On a robot's cast arm, a plastic clamp holds a 56 mm cable conduit. The clamp needs a firm base between itself and the casting.
- Datum: the middle of the clamp, with the conduit along y.
- The casting offers a machined round face of about Ø100, with two M6 threads at x = ±43.
- The clamp's foot is 102 mm by 28 mm (x by y) and 6 mm thick. It must bear over its whole area.
- The conduit passes 7 mm above the foot's underside and flexes as the arm moves. It must not meet the rim of the cast face.
- M6×20 screws hold clamp and base together, and need at least 9 mm of thread in the iron.
- Weld spatter, dust and water reach it.
- Two per robot, 400 a year.

The clamp's foot is 102 mm long and the cast face only about 100 mm across, so its ends would hang over. A flat plate of 108 × 110 mm carries the whole foot. Along the conduit it reaches 55 mm each way, past the rim of the cast face at 50 mm, so a sagging conduit meets no cast edge. The corners are rounded to 24 mm.

An edge left square comes sharp from the laser, and a conduit that sags and flexes over it chafes. So the upper edge has a radius of 2 mm all round. That takes 2 mm of flat from each side: of the 108 mm of width 104 mm stay flat, and the foot ends 1 mm inside them.

The screws set the thickness: 20 mm less 6 mm of foot and 9 mm of thread leaves 5 mm at most. I take 4 mm, which gives 10 mm of thread.

Mild steel cut by laser needs no tool, and paint protects it. Before painting, a hand-held edge mill rounds the upper edge. The two holes are 6.6 mm wide at x = ±43, and there is nothing to bend or tap.

The part in CadQuery (millimetres):

```python
"""Clamp plate."""

import cadquery as cq

CLEARANCE = {3: 3.4, 4: 4.5, 5: 5.5, 6: 6.6, 8: 9, 10: 11, 12: 13.5, 16: 17.5}

CONDUIT = 56

PLATE_THIN = 4
CLAMP_PLATE_W, CLAMP_PLATE_H = 108, 110
CLAMP_PLATE_EDGE = 2      # rounds the upper rim, over which the conduit may sag


def make_clamp_plate():
    return (
        cq.Workplane("XY")
        .box(CLAMP_PLATE_W, CLAMP_PLATE_H, PLATE_THIN, centered=(True, True, False))
        .edges("|Z").fillet(24)
        .faces(">Z").edges().fillet(CLAMP_PLATE_EDGE)
        .faces(">Z").workplane(origin=(0, 0, PLATE_THIN))
        .pushPoints([(-CONDUIT / 2 - 15, 0), (CONDUIT / 2 + 15, 0)])
        .hole(CLEARANCE[6])
    )


result = make_clamp_plate()
```
